An operator's panel stands in front of a flat arm, 92.5 high, with a sheet cover 17 away from the arm's face. At each end of the panel, one of these parts closes that 17 gap and holds up the folded button strip on top. Heights run from the arm's top edge. The arm has M4 threads 21 and 54 below it, 9.5 in from the strip's folded ear. The strip's underside is 63.5 above, and its ear takes M3 screws at 39.5 and 56.5, 8.5 out from the arm. The strip's bend has an inside radius of 1.5. A button's nut comes within 21 of the ear. A hand can lean on the strip's end with 100 N, straight down. Each lift has two, so 300 a year, preferably one piece for both ends.

The part fills a gap and carries a hand, so I keep it a solid bar of milled 6061: 152.5 long, 19 wide and 17 deep.

The depth matches the gap. The width leaves 2 to the button's nut. The top end meets the strip's underside, so a 100 N hand presses along the bar and not on the small ear screws. The pair of M4 screws passes that load on to the arm by friction: tightened to 2000 N each, at a friction of 0.15, they hold 2 × 2000 × 0.15 = 600 N. The load acts 8.5 off the arm's face, which adds a pull of only 100 × 8.5 / 33 = 26 N on the upper screw. Their heads are sunk, with 9.5 of metal under them, so the cover lies flat.

The ear's M3 threads run right through the width, so the same bar fits either end. The top corners have 1.5 chamfers to clear the strip's inside bend. The lower end stops 3.5 short of the arm's lower edge. One spare M3 hole crosses the bar.

The part in build123d (millimetres):

```python
"""Panel side bar.

+x is up, with the arm's top edge at x = 381; z runs out from the arm's face, and y across from the bar's middle.
ARM_Y, PANEL_Y, PANEL_MID_Y and the spare hole's second figure run outward like z, but with the arm's face at 293.5.
"""

from build123d import *

CLEAR = {2: 2.4, 2.5: 2.9, 3: 3.4, 4: 4.5, 5: 5.5, 6: 6.6}
COUNTERBORE = {3: (6.5, 3.5), 4: (8, 4.5), 5: (10, 5.5)}
THICK_SHEET = 1.5
ARM_Y = (280.5, 293.5)
PANEL_X = (283, 446)
PANEL_Y = 312
PANEL_DEPTH = PANEL_Y - THICK_SHEET - ARM_Y[1]
SWITCH_SEAT_X = PANEL_X[1] - THICK_SHEET  # underside of the switch plate, which is the folded button strip
SIDE_BAR_X, SIDE_BAR_W = (292, SWITCH_SEAT_X), 19
PANEL_SPARE_HOLE = (349.5, 298.5)
PANEL_MID_Y = (ARM_Y[1] + PANEL_Y - THICK_SHEET) / 2
RISER_GRIP = 9.5
RISER_SCREW_X = (327, 360)
EAR_SCREW_X = (420.5, 437.5)
WAYS = {"+x": ((1, 0, 0), (0, 1, 0)), "-x": ((-1, 0, 0), (0, 1, 0)), "+y": ((0, 1, 0), (1, 0, 0)),
        "-y": ((0, -1, 0), (1, 0, 0)), "+z": ((0, 0, 1), (1, 0, 0)), "-z": ((0, 0, -1), (1, 0, 0))}
UNDER = (Align.CENTER, Align.CENTER, Align.MAX)


def facing(way, x, y, z, turn=0):
    """A place whose z axis points the given way."""
    return Plane((x, y, z), x_dir=WAYS[way][1], z_dir=WAYS[way][0]).location * Rot(0, 0, turn)


def about(width, middle=0):
    return (middle - width / 2, middle + width / 2)


def block(xs, ys, zs, mode=Mode.ADD):
    with Locations((min(xs), min(ys), min(zs))):
        Box(abs(xs[1] - xs[0]), abs(ys[1] - ys[0]), abs(zs[1] - zs[0]), align=Align.MIN, mode=mode)


def drill(way, mouths, d, depth):
    """Holes into a face that looks the given way."""
    with Locations(*[facing(way, *p) for p in mouths]):
        Cylinder(d / 2, depth, align=UNDER, mode=Mode.SUBTRACT)


screws = [(x, 0, PANEL_DEPTH) for x in RISER_SCREW_X]
sides = [(x, PANEL_MID_Y) for x in EAR_SCREW_X] + [PANEL_SPARE_HOLE]
with BuildPart() as bar:
    block(SIDE_BAR_X, about(SIDE_BAR_W), (0, PANEL_DEPTH))
    chamfer(bar.edges().filter_by(Axis.Z).group_by(Axis.X)[-1], THICK_SHEET)  # clears the switch plate's bend
    drill("+z", screws, CLEAR[4], PANEL_DEPTH)
    drill("+z", screws, COUNTERBORE[4][0], PANEL_DEPTH - RISER_GRIP)
    drill("+y", [(x, SIDE_BAR_W / 2, y - ARM_Y[1]) for x, y in sides], 3, SIDE_BAR_W)

result = bar.part
```
